Behind the 3.5 mm ABS front wall of a vehicle's console, one part has to set back a status window and carry a push button on each side of it. The wall has three round-ended openings on one line: 170 × 28 mm in the middle and 52 × 28 mm centred 144 mm to each side. An acrylic window of 196 × 40 × 8 mm goes behind the middle one, and the buttons have a 19 mm thread, a 23 mm bezel and caps 2.4 mm high, which should not be pressed by someone brushing past. No screws may show from outside; a thumb presses with 50 N. The yearly need is 150.

One flat strip can do all three jobs if it is glued to the wall's inside. ABS on ABS takes a methacrylate bond well, and black sheet needs no paint. At 150 a year I rout it from 5 mm sheet, as a mould would not pay. A laser would melt and char the edge that shows round the window, and ABS gives off hydrogen cyanide when it burns.

The strip measures 364 × 40 mm. That gives 6 mm of glue land above and below the openings and 12 mm at each end. Its own slot is 166 × 24 mm, 2 mm inside the wall's opening all round. This shows as a clean step and hides small errors in placing. The window is bonded behind it.

At the sides the strip forms the floor of two recesses, each with a 19.5 mm hole. The caps then end 1.1 mm below the wall's surface, out of the way of a passing sleeve. The 5 mm thickness gives the buttons' nuts a firm seat.

CAD program (CadQuery, mm):

```python
"""Window frame. Bonded behind the console's front; sets the window back, shows as a step round it, and is the floor of the two buttons' recesses."""

import cadquery as cq


def grid(xs, ys):
    return [(x, y) for x in xs for y in ys]


def both(v):
    return -v, v


FRONT_HOLE = 19.5
WINDOW_SLOT = (170, 28)
WINDOW_RIM = 2
FRAME_T = 5
FRAME_LEN = 364
FRONT_BUTTON_AT = grid(both(144), [0])
WINDOW = (196, 40, 8)


frame = (
    cq.Workplane("XY")
    .box(FRAME_LEN, WINDOW[1], FRAME_T, centered=(True, True, False))
    .edges("|Z")
    .fillet(4)
    .faces(">Z")
    .workplane(origin=(0, 0, 0))
    .slot2D(*(v - 2 * WINDOW_RIM for v in WINDOW_SLOT))
    .cutThruAll()
    .pushPoints(FRONT_BUTTON_AT)
    .hole(FRONT_HOLE)
)

result = frame
```
